We need the piece that ties a hip drive's output to the wearer's pelvic shell. Take the hip axis and the output face as datum.

- The output face has six M4 threads on a 28 mm circle. Three 3 mm pins stand 3 mm out of it on a 27 mm circle, each midway between two threads.
- The shell's flat outer face lies 6.5 mm inboard. Six M4 screws come through it on a 60 mm circle, in line with the gaps between the output's threads, and reach 4 mm beyond the face.
- A bracket turns with the drive's housing. It has a 56.2 mm bore round the axis, and its inboard face lies 1.5 mm inboard of the output face. Nothing may touch it. From 61 mm off the axis outward it carries the thigh's plates and their screws, which reach 9.5 mm inboard of the output face. They swing from 30 degrees behind straight down to 120 degrees ahead of it.

The joint passes 15 N m both ways, in dry rooms, next to clothing. We build 20 a year.

The piece has to reach through the bracket's bore and then spread out to the shell's screws. I make it a 4 mm disc of 74 mm diameter with a 42 mm boss, 6.5 mm high in all. The boss clears the bore by 7 mm all round, and the disc stays 1 mm off the bracket.

The three pins can take the torque alone: 15 / (3 x 0.0135) = 370 N each, or about 50 MPa on the 2.5 mm of each pin's length that bears. That suits 7075-T6, milled from plate and anodised.

The output's screws are countersunk from the shell side, so that the disc lies flat on the shell. The shell's six screws find M4 threads in the disc, where 4 mm gives one diameter of engagement. An eye with a 25 mm bore stands 68 mm above the axis on a 20 mm neck, blended into the disc with 8 mm fillets. It reaches 83.5 mm from the axis, into the ring that the thigh's plates sweep. The shell's screw circle is turned so that the eye leans 8 degrees to the rear. With the thigh 120 degrees forward, the plates' edge runs 31 degrees ahead of the thigh's middle and the eye takes 13 degrees to each side, so 60 + 8 - 31 - 13 = 24 degrees stay free. No neighbour uses the eye, so it can be left off.

The model, in FreeCAD:

```python
"""Hip mount.

z points outboard and y up to the eye; z = 0 lies 2.5 mm outboard of the output face, which is at OUTPUT_Z.
"""

import math

import FreeCAD as App
import Part
from FreeCAD import Vector

CLEAR = {2: 2.4, 3: 3.4, 4: 4.5}
SUNK_HEAD = 2.24  # times the thread, ISO 10642
SIXTHS = (0, 60, 120, 180, 240, 300)
MODULE = 0.5
SUN_TEETH = 12
PLANET_TEETH = 42
ORBIT_R = MODULE * (SUN_TEETH + PLANET_TEETH) / 2
PLANET_ANGLES = (90, 210, 330)
OUTPUT_Z = -2.5
OUTPUT_HOLE_R = 14
PIN_D = 3
PIN_LEAD_IN = 0.3
BRACKET_T = 4
MOUNT_Z, MOUNT_DISC_R, MOUNT_HOLE_R, MOUNT_HOLE_ANGLES = -9, 37, 30, (30, 90, 150, 210, 270, 330)
BOSS_R = 21
EYE_Y = 68
EYE_D = 31
EYE_BORE = 25
EYE_NECK = 20


def polar(r, angle):
    return r * math.cos(math.radians(angle)), r * math.sin(math.radians(angle))


def circle_of(r, angles, z=0):
    return [Vector(*polar(r, angle), z) for angle in angles]


def turned(*profile):
    """A solid of revolution about z from (radius, z) corners."""
    points = [Vector(r, 0, z) for r, z in profile]
    face = Part.Face(Part.makePolygon(points + points[:1]))
    return face.revolve(Vector(0, 0, 0), Vector(0, 0, 1), 360)


def sunk_hole(d, depth):
    """The room of an ISO 10642 screw whose head lies flush in z = 0."""
    head = SUNK_HEAD * d / 2
    return turned((0, 0), (0, -depth), (CLEAR[d] / 2, -depth), (CLEAR[d] / 2, CLEAR[d] / 2 - head), (head, 0))


def pin_hole(depth):
    """The room of a dowel with a 45 degree lead-in at z = 0."""
    r = (PIN_D + 0.03) / 2
    mouth = PIN_D / 2 + PIN_LEAD_IN
    return turned((0, 0), (0, -depth), (r, -depth), (r, r - mouth), (mouth, 0))


def output_plate(outline, z):
    """A plate with a boss that bolts on an actuator's output: six M4 on 28 and three dowels."""
    boss = Part.makeCylinder(BOSS_R, OUTPUT_Z - z, Vector(0, 0, z))
    plate = outline.translated(Vector(0, 0, z)).fuse(boss).removeSplitter()
    screw = sunk_hole(4, -z).rotated(Vector(0, 0, 0), Vector(1, 0, 0), 180)
    pin = pin_hole(OUTPUT_Z - z + 1)
    holes = [screw.translated(p) for p in circle_of(OUTPUT_HOLE_R, SIXTHS, z)]
    holes += [pin.translated(p) for p in circle_of(ORBIT_R, PLANET_ANGLES, OUTPUT_Z)]
    return plate.cut(holes)


def hip_mount_outline():
    """The outline, BRACKET_T thick from z = 0 up."""
    disc = Part.makeCylinder(MOUNT_DISC_R, BRACKET_T)
    neck = Part.makeBox(EYE_NECK, EYE_Y, BRACKET_T, Vector(-EYE_NECK / 2, 0, 0))
    eye = Part.makeCylinder(EYE_D / 2, BRACKET_T, Vector(0, EYE_Y, 0))
    outline = disc.fuse([neck, eye]).removeSplitter()
    corners = [
        e for e in outline.Edges
        if e.BoundBox.ZLength > BRACKET_T / 2 and abs(abs(e.CenterOfMass.x) - EYE_NECK / 2) < 0.01
    ]
    return outline.makeFillet(8, corners)


mount = output_plate(hip_mount_outline(), MOUNT_Z)
holes = [Part.makeCylinder(EYE_BORE / 2, 10, Vector(0, EYE_Y, MOUNT_Z - 1))]
for p in circle_of(MOUNT_HOLE_R, MOUNT_HOLE_ANGLES, MOUNT_Z - 1):
    holes.append(Part.makeCylinder(4 / 2, 10, p))  # M4

result = mount.cut(holes).removeSplitter()
Part.show(result)
```
